Each of a quadcopter's four motors sits 67.5 mm from the frame's centre on one of these, 8,000 a year, and two of the four places are mirror images; the shop can't cut carbon or glass laminate. With u outward from the centre and v to the left, two plates 2.5 mm apart clamp it as far as u = 28.3 with M2 screws at (12.5, -4.6) and (22.5, 0), round a central stop whose face runs through (5.0, -3.3), (6.4, -1.2) and (6.9, 4.5), a fixed 4 mm screw head at (18.4, -4.8) that it must slide past at two of the places, and an M2 screw that may pass at (13.8, 2.9). The next arm lies close beside it, mirrored across a line from the centre at 33° to the right of u. The motor has four M2 holes on a 9 mm circle and pulls 3.3 N, a crash puts 60 N upward on it, and a soft foot below grips by a V-shaped rib 2.1 mm wide, from 6.2 mm beyond the motor axis and 4 mm either side to a point 8.8 mm beyond. Two lugs on the foot also rise into the arm's sides: their inner faces lie 6.1 mm either side of the motor axis, from 1.2 mm inboard of it to 2.8 mm beyond, and 7 mm out they have widened to 1.9 and 3.7 mm.

The crash decides the section. At the clamp's edge the lever is 67.5 - 28.3 = 39.2 mm and the arm is 8.5 mm wide, so 60 N gives 60 x 39.2 / (8.5 x 2.5² / 6) = 266 MPa. 7075-T6 yields at about 500 MPa, which also covers about 400 at the outer screw's hole, should the plates give.

The part is flat, so the laser cuts it whole from 2.5 mm sheet. Turned over, the same part fits the mirrored places.

From the clamp the shank narrows to 7.8 mm, then widens to a 14 mm pad round the motor holes. The V slot is 1.8 mm wide, so the foot's rib is squeezed by 0.3 mm; our laser needs at least 0.7 of the thickness, 1.75 mm. Notches 0.9 mm deep in the pad's sides take the foot's lugs.

The root is stepped 0.4 mm clear of the fixed screw head, so the arm comes out with that screw in place, though not by a straight pull, as the root behind the head would catch on it. Once the clamp screws and any screw in the notch are out, the arm first moves 6 mm along the step, which is 3.3 mm outward and 5.0 mm sideways, away from the head, and then slides straight out. A notch passes the optional M2 screw, and a 3.5 mm hole inboard of both clamp screws saves a little weight.

The model, in build123d:

```python
"""Arm. Lies along +X from the frame's centre. Two of the four are fitted turned over.

A step in the root passes the fixed screw head, so that an arm comes out, first aside and then outward, once its own two screws and any in the notch are drawn."""

import math
from build123d import *

PLATE_T = 2.5  # the sheet, and the gap between the clamp plates
CUT_PLAY = 0.1  # off each cut edge that meets another part
CORNER_R = 1  # inside corner round the central stop
M2_CLEAR = 2.2
WHEELBASE, ARM_ANGLE = 135, 33
REACH = WHEELBASE / 2
MOTOR_PCD, MOTOR_BORE = 9, 4  # 14xx and 15xx motors: 4 x M2 on a 9 mm circle
SHANK_HALF, PAD_HALF = 3.9, 7
PAD_NECK, PAD_HEEL, PAD_SHOULDER, PAD_TIP = -7.3, -5, 7.4, 12  # from the motor axis
PAD_NOTCH = [(-2.4, PAD_HALF, 0.5), (-1.3, 6.1, 1.5), (2.9, 6.1, 1.5), (4.4, PAD_HALF, 0.5)]
CHEVRON_END, CHEVRON_APEX = (6.2, 4), 8.8
CHEVRON_W = 1.8
FLARE = [(23, 4.5, 2), (35, SHANK_HALF, 40)]
INNER_NUT = (13, 3)
OUTER_NUT_U = 22.5
ROOT_HOLE, ROOT_HOLE_D = (9.8, -0.4), 3.5  # lightens the root inboard of both screws
KEY_HALF = 3.3
KEY_HUB = [(KEY_HALF, 7.5), (6, 2.5)]
STACK_Y, STACK_PITCH, STACK_HOLE_D = 6, 25.5, 2.7
HEAD_ROOM_D = 4.8  # round the fixed screw head, which lies between the clamp plates
SMALL_PITCH = 20  # square of the optional M2 screws, about the frame's centre
STACK_R = STACK_PITCH / math.sqrt(2)


def rounded(corners):
    """A face through the corners (x, y) or (x, y, radius)."""
    with BuildSketch() as sketch:
        Polygon(*[corner[:2] for corner in corners], align=None)
        for x, y, *radius in corners:
            if any(radius):
                fillet(sketch.vertices().sort_by_distance((x, y))[0], *radius)
    return sketch.sketch


def other_side(corners):
    return [(-x, *rest) for x, *rest in corners]


def both_sides(half):
    """The whole of an outline or hole pattern that is symmetric about Y."""
    return [*half, *other_side([corner for corner in reversed(half) if corner[0]])]


def across(corners):
    """The same corners across the X axis, in the order that carries an outline on."""
    return [(x, -y, *rest) for x, y, *rest in reversed(corners)]


def turned(corners, angle):
    cos, sin = math.cos(math.radians(angle)), math.sin(math.radians(angle))
    return [(x * cos - y * sin, x * sin + y * cos, *rest) for x, y, *rest in corners]


def square(pitch, y):
    return both_sides([(pitch / 2, y + pitch / 2), (pitch / 2, y - pitch / 2)])


FRONT_NUTS = [INNER_NUT, *turned([(OUTER_NUT_U, 0)], ARM_ANGLE)]


def chevron(width):
    """The slot near the arm's tip, about the motor axis."""
    end_u, end_v = CHEVRON_END
    with BuildSketch() as sketch:
        for v in (end_v, -end_v):
            SlotCenterPoint(((end_u + CHEVRON_APEX) / 2, v / 2), (end_u, v), width)
    return sketch.sketch


pad = [(PAD_NECK, SHANK_HALF, 3), (PAD_HEEL, PAD_HALF, 0.6), *PAD_NOTCH, (PAD_SHOULDER, PAD_HALF, 0.6)]
side = FLARE + [(REACH + u, v, r) for u, v, r in pad]
(nose_x, nose_y), (hub_x, hub_y) = KEY_HUB
step_x, step_y = STACK_R - HEAD_ROOM_D / 2, STACK_Y + HEAD_ROOM_D / 2
root = [(step_x, step_y, 2), (step_x, CUT_PLAY, 2.5), (hub_x + CUT_PLAY, CUT_PLAY, 0.5), (hub_x + CUT_PLAY, hub_y, CORNER_R), (nose_x + CUT_PLAY, nose_y, 0.5)]
(small_u, small_v), = turned(square(SMALL_PITCH, 0)[:1], -ARM_ANGLE)
half, edge = STACK_HOLE_D / 2, FLARE[0][1]
notch = [(small_u - half, edge, 0.5), (small_u - half, small_v - half, 1.2), (small_u + half, small_v - half, 1.2), (small_u + half, edge, 0.5)]
with BuildPart() as arm:
    with BuildSketch():
        add(rounded([*side, (REACH + PAD_TIP, 0, 1), *across(side), *turned(root, -ARM_ANGLE), *notch]))
        with Locations((REACH, 0)):
            add(chevron(CHEVRON_W), mode=Mode.SUBTRACT)
    extrude(amount=PLATE_T)
    with Locations((REACH, 0)):
        Hole(MOTOR_BORE / 2)
        with PolarLocations(MOTOR_PCD / 2, 4, 45):
            Hole(M2_CLEAR / 2)
    with Locations(*turned(FRONT_NUTS, -ARM_ANGLE)):
        Hole(M2_CLEAR / 2)
    with Locations(ROOT_HOLE):
        Hole(ROOT_HOLE_D / 2)

result = arm.part
```
